Design the piston of a small double-acting air cylinder, 20,000 a year. Datum: its upper face, against which a flat clamp plate is pulled.
- Cylinder: polished 20 mm bore, greased, 0.7 MPa from either side.
- Rod: a 5.985 mm spigot enters 2.1 mm below the datum. An M3 x 10 cap screw from below, head 5.5 x 3 mm, pulls piston, plate and rod together.
- A 4 x 1.1 mm O-ring must seal between rod and piston.
- It carries a split wear ring 20 x 18 x 2 mm and a 17 x 1.5 mm O-ring.
- A ring magnet 18 x 12 x 2 mm and a rubber washer 1.2 mm thick lie under the plate and must not rattle.
- The lower face lands on a soft stop, so the screw must not stand proud.

All of it is round, so I turn it from 6061-T6: grooves, hub and socket in one chucking, the screw's sink in a second.

The skirt is 19.7 mm across and never touches the bore, because the wear ring does the guiding from a groove with an 18 mm root. The seal groove has a root of 17.3 mm. That stretches the O-ring slightly and leaves 1.35 mm for a 1.5 mm cord, a squeeze of a tenth, which keeps drag low.

Above the skirt an 11.8 mm hub centres the magnet. It is 3 mm high against 3.2 mm of magnet and washer, so the plate squeezes the rubber by 0.2 mm and nothing rattles. The socket is 6 mm across and 3 deep; the spigot stops 0.9 mm above its floor and squeezes the small O-ring. A sink 3.2 mm deep hides the screw's head and leaves a 3.3 mm floor under it.

CAD program (CadQuery, mm):

```python
"""Piston, standing on its lower face at z = 0; the datum, its upper face, is at z = 9.5."""

import cadquery as cq

EDGE = 0.3  # broken edges, countersinks and lead-ins
BORE_D = 20
SPIGOT_D = 6
PISTON_D, PISTON_T, PISTON_H, PISTON_HUB_D, SOCKET_DEPTH = 19.7, 6.5, 9.5, 11.8, 3
WEAR_Z = 0.8
WEAR_W = 2
WEAR_ROOT_D = 18
PISTON_SEAL_Z = 3.6
PISTON_SEAL_W = 1.9
PISTON_SEAL_ROOT_D = 17.3  # the ring is stretched onto it, and the bore squeezes its cord by a tenth
SCREW_HOLE_D = 3.4
SCREW_SINK_D = 6
SCREW_SINK = 3.2


def groove(root_d, mouth_d, z, width):
    """The ring cut away by a ring groove that starts at z."""
    return (
        cq.Workplane("XY", origin=(0, 0, z))
        .circle(mouth_d / 2)
        .circle(root_d / 2)
        .extrude(width)
    )


hub = cq.Workplane("XY").circle(PISTON_HUB_D / 2).extrude(PISTON_H)

piston = (
    cq.Workplane("XY")
    .circle(PISTON_D / 2)
    .extrude(PISTON_T)
    .edges("%CIRCLE")
    .chamfer(EDGE)
    .union(hub)
    .faces(">Z")
    .workplane()
    .hole(SPIGOT_D, SOCKET_DEPTH)
    .faces(">Z")
    .edges()
    .chamfer(EDGE)
    .faces("<Z")
    .workplane()
    .cboreHole(SCREW_HOLE_D, SCREW_SINK_D, SCREW_SINK)
    .cut(groove(WEAR_ROOT_D, BORE_D, WEAR_Z, WEAR_W))
    .cut(groove(PISTON_SEAL_ROOT_D, BORE_D, PISTON_SEAL_Z, PISTON_SEAL_W))
)

result = piston
```
